- Wall round two mower batteries and an alternator; 500 a year.
- Datum: deck top, machine centreline, y forward from the control box's back wall, which closes the rear.
- Batteries: 77 × 181 × 167 mm, centred at x ±122.5, y 98, standing 4.5 mm above the deck. Hold-down rods at x ±186, y 124.
- Keep clear beyond x ±175 up to y 50, for motor leads.
- The engine begins beyond y 200. The alternator's hood, 144 wide and 130 high inside, opens toward it at the front wall.
- Lid: top at 202 mm, M5 screws in the sides at y 82 and 176, height 190.
- Antenna socket, 1/4-inch thread, in the left side at y 150, height 140.
- Floor: 1.5 mm sheet inside the wall, bolted to the deck. Floor and hood are welded to the wall.
- Lead-acid batteries need air of their own.
- Rain and knocks.

The rods need width where the motor leads don't, so the plan is a T: a neck 334 mm wide, then wings 426 mm wide. I make the whole wall from one strip of 1.5 mm DC01, about 900 mm long, with six bends and no seam to weld. The control box closes its open end.

The front wall has a 144 × 130 mm mouth for the alternator's hood. Beside the mouth are four groups of seven slots, 6 × 30 mm, two groups low and two high, so that the batteries' air rises through without passing the alternator.

The wall is 200.5 mm high, and 1.5 mm lower along the wings to make room for the bends of the lid's lips. The sides have 6.4 mm holes for M5 clinch nuts and a 6.6 mm hole for the antenna's socket. The long edges are broken by 0.3 mm, and the box is powder-coated after welding.

The model, in build123d:

```python
"""Battery box. The origin is on the deck's top and the centreline, 272 mm forward of the brief's datum, so y here is the brief's y less 272.
WING_FRONT is the step at the wings' rear, and WING_BACK is the front wall."""

from collections import Counter
from build123d import *

CLINCH_M5 = 6.4
EDGE_BREAK = 0.3  # on the cut edges of blanks that are too long for the tumbler
BOX_T = 1.5
BOX_BACK = -272
VENTS, VENT_PITCH, VENT_SIZE, VENT_X, VENT_H = 7, 14, (6, 30), 142, (35, 165)
HOOD_W = 144
HOOD_H = 130
NECK_W = 334
WING_W = 426
WING_FRONT = -214
WING_BACK = -76
LID_H = 202
LID_SCREW_Y = (-190, -96)
LID_SCREW_H = 190
ANTENNA_Y = -122
ANTENNA_H = 140
SMA_HOLE = 6.6
SIDES = (-1, 1)
ORIGIN = [(0, 0)]
UP = (0, 0, 1)


def rod(d, z0, z1, places=ORIGIN, on=Plane.XY, mode=Mode.ADD):
    with Locations(*[on.location * Pos(x, y, (z0 + z1) / 2) for x, y in places]):
        Cylinder(d / 2, abs(z1 - z0), mode=mode)


def bore(d, z0, z1, places=ORIGIN, on=Plane.XY):
    rod(d, z0, z1, places, on, Mode.SUBTRACT)


def block(xs, ys, zs, r=0, on=Plane.XY, mode=Mode.ADD):
    """A box between the limits given, with its upright edges rounded by r."""
    with BuildSketch(on.offset(min(zs))) as plan:
        with Locations((sum(xs) / 2, sum(ys) / 2)):
            size = abs(xs[1] - xs[0]), abs(ys[1] - ys[0])
            RectangleRounded(*size, r) if r else Rectangle(*size)
    extrude(plan.sketch, abs(zs[1] - zs[0]), dir=on.z_dir, mode=mode)


def pocket(xs, ys, zs, r=0, on=Plane.XY):
    block(xs, ys, zs, r, on, Mode.SUBTRACT)


def about(size, centre=0):
    return centre - size / 2, centre + size / 2


def outline(points, on=Plane.XY):
    """A face through points (x, y), or (x, y, r) where the corner is rounded."""
    face = Face(Wire.make_polygon([p[:2] for p in points]))
    for x, y, r in (p for p in points if len(p) > 2):
        face = face.fillet_2d(r, [face.vertices().sort_by_distance((x, y, 0))[0]])
    return on * (face if face.normal_at().Z > 0 else -face)


def strip(line, t, on=Plane.XY):
    """The section of sheet t thick along a centre line with square corners, bent at an inside radius of t."""
    ways = [(Vector(b) - Vector(a)).normalized() for a, b in zip(line, line[1:])]
    faces = {1: [], -1: []}
    for point, before, after in zip(line, ways[:1] + ways, ways + ways[-1:]):
        hand = round(before.cross(after).Z)
        left = Vector(UP).cross(before + after if hand else after) * t / 2
        for side, points in faces.items():
            corner = Vector(point) + left * side
            points.append((corner.X, corner.Y, t if hand == side else 2 * t) if hand else (corner.X, corner.Y))
    return outline(faces[1] + faces[-1][::-1], on)


def break_edges(sheet, t, size, shortest=0):
    """Chamfers the outline and the windows of sheet t thick, on both faces. Edges up to 5 t long stay as cut, and so do round holes, since the clinch nuts grip theirs."""
    skins = [face for face in sheet.faces() if 2 * face.area > t * sum(edge.length for edge in face.edges())]
    rims = Counter(edge for face in skins for edge in face.edges() if not edge.is_closed and edge.length > max(5 * t, shortest))
    if size:
        chamfer([edge for edge, faces in rims.items() if faces == 1], size)


def wall_line():
    """The centre line of the battery box's wall."""
    half = BOX_T / 2
    right = [(NECK_W / 2 - half, BOX_BACK + 0.5), (NECK_W / 2 - half, WING_FRONT + half), (WING_W / 2 - half, WING_FRONT + half), (WING_W / 2 - half, WING_BACK - half)]
    return right + [(-x, y) for x, y in right[::-1]]


edge = EDGE_BREAK

top, back = LID_H - BOX_T, Plane.XZ.offset(-WING_BACK)
with BuildPart() as box:
    extrude(strip(wall_line(), BOX_T), top)
    pocket(about(WING_W), (WING_FRONT - 8, WING_BACK), (top - BOX_T, top))  # room for the lid's bends
    bore(CLINCH_M5, *about(WING_W), [(y, LID_SCREW_H) for y in LID_SCREW_Y], Plane.YZ)
    bore(SMA_HOLE, -WING_W / 2, BOX_T - WING_W / 2, [(ANTENNA_Y, ANTENNA_H)], Plane.YZ)
    pocket(about(HOOD_W), (-HOOD_H, HOOD_H), (0, BOX_T), 3, back)  # the hood's mouth
    with BuildSketch(back):  # the batteries' own air comes in low and leaves high
        with Locations(*[(s * VENT_X, h) for s in SIDES for h in VENT_H]), GridLocations(VENT_PITCH, 0, VENTS, 1):
            SlotOverall(VENT_SIZE[1], VENT_SIZE[0], rotation=90)
    extrude(amount=BOX_T, mode=Mode.SUBTRACT)
    break_edges(box, BOX_T, edge)

result = box.part
```
